- Needed: 20,000 a year, for a toy car built without glue.
- It stands upright on a 3 mm wooden deck and holds the rear end of a small electric motor that lies across the car.
- Datum: deck face, directly under the motor shaft.
- Motor: shaft 8.7 mm up. Its end cap has a round boss, 10 mm across and 2.3 mm long, with one flat facing down, 4.2 mm from the shaft's axis.
- Deck: one slot, 9 × 3.2 mm, centred on the datum. Screws come up from below 7.4 mm to either side, 7 mm long with 2.3 mm thread.
- This part also fixes the motor lengthwise in the car, because a gear on the shaft needs its centre distance.
- Loads: 30 N forward at the shaft when the car hits a wall, and 2 mN m of motor torque.

The motor has to be gripped without glue and placed without adjustment. A 3 mm plywood plate, laser-cut, does both with its outline.

The seat copies the boss, flat included, but 0.05 mm smaller, for a push fit. The flat stops the motor from turning. Since the boss is 2.3 mm long, it stays inside the sheet.

The tab is 9 mm wide, the full length of its slot, so the shaft can't move along the car. Its corners are cut back 0.5 mm to find the slot.

The plate is 22 × 17 mm. A wall hit tips it about its front corner with 30 × 8.7 = 261 N mm. The rear screw, 18.4 mm behind that corner, holds this with about 14 N. Both screws bite in slits 1.6 mm wide and 6 mm deep, and more than 2 mm of wood is left between each slit and the seat.

CAD program (build123d, mm):

```python
"""Cap bracket."""

from build123d import *

PLY = 3
TAB_LEAD_IN = 0.5
SLIT_W = 1.6
CAP_BOSS_D = 10
CAP_BOSS_FLAT = 4.2
MOTOR_H = 8.7
BRACKET_W, BRACKET_H, BRACKET_R = 22, 17, 3
SEAT_PRESS = 0.05  # the motor's cap boss is a push fit
CAP_TAB_W, CAP_SCREWS, CAP_SLIT = 9, (-7.4, 7.4), 6
FROM_EDGE = (Align.CENTER, Align.MIN)
TO_EDGE = (Align.CENTER, Align.MAX)


def bracket_blank(tab_width, tabs, slit, screws):
    with BuildSketch() as sketch:
        Rectangle(BRACKET_W, BRACKET_H, align=FROM_EDGE)
        fillet(sketch.vertices().group_by(Axis.Y)[-1], BRACKET_R)
        with Locations([(x, 0) for x in tabs]):
            Rectangle(tab_width, PLY, align=TO_EDGE)
        chamfer(sketch.vertices().group_by(Axis.Y)[0], TAB_LEAD_IN)
        with Locations([(x, 0) for x in screws]):
            RectangleRounded(SLIT_W, 2 * slit, SLIT_W / 3, mode=Mode.SUBTRACT)
    return sketch.sketch


def cap_boss(play=0):
    with BuildSketch() as sketch:
        Circle((CAP_BOSS_D + play) / 2)
        with Locations((0, -CAP_BOSS_FLAT - play / 2)):
            Rectangle(CAP_BOSS_D, CAP_BOSS_D, align=TO_EDGE, mode=Mode.SUBTRACT)
    return sketch.sketch


blank, seat = bracket_blank(CAP_TAB_W, [0], CAP_SLIT, CAP_SCREWS), cap_boss(-SEAT_PRESS)
with BuildPart() as part:
    with BuildSketch():
        add(blank)
        with Locations((0, MOTOR_H)):
            add(seat, mode=Mode.SUBTRACT)
    extrude(amount=PLY)

result = part.part
```
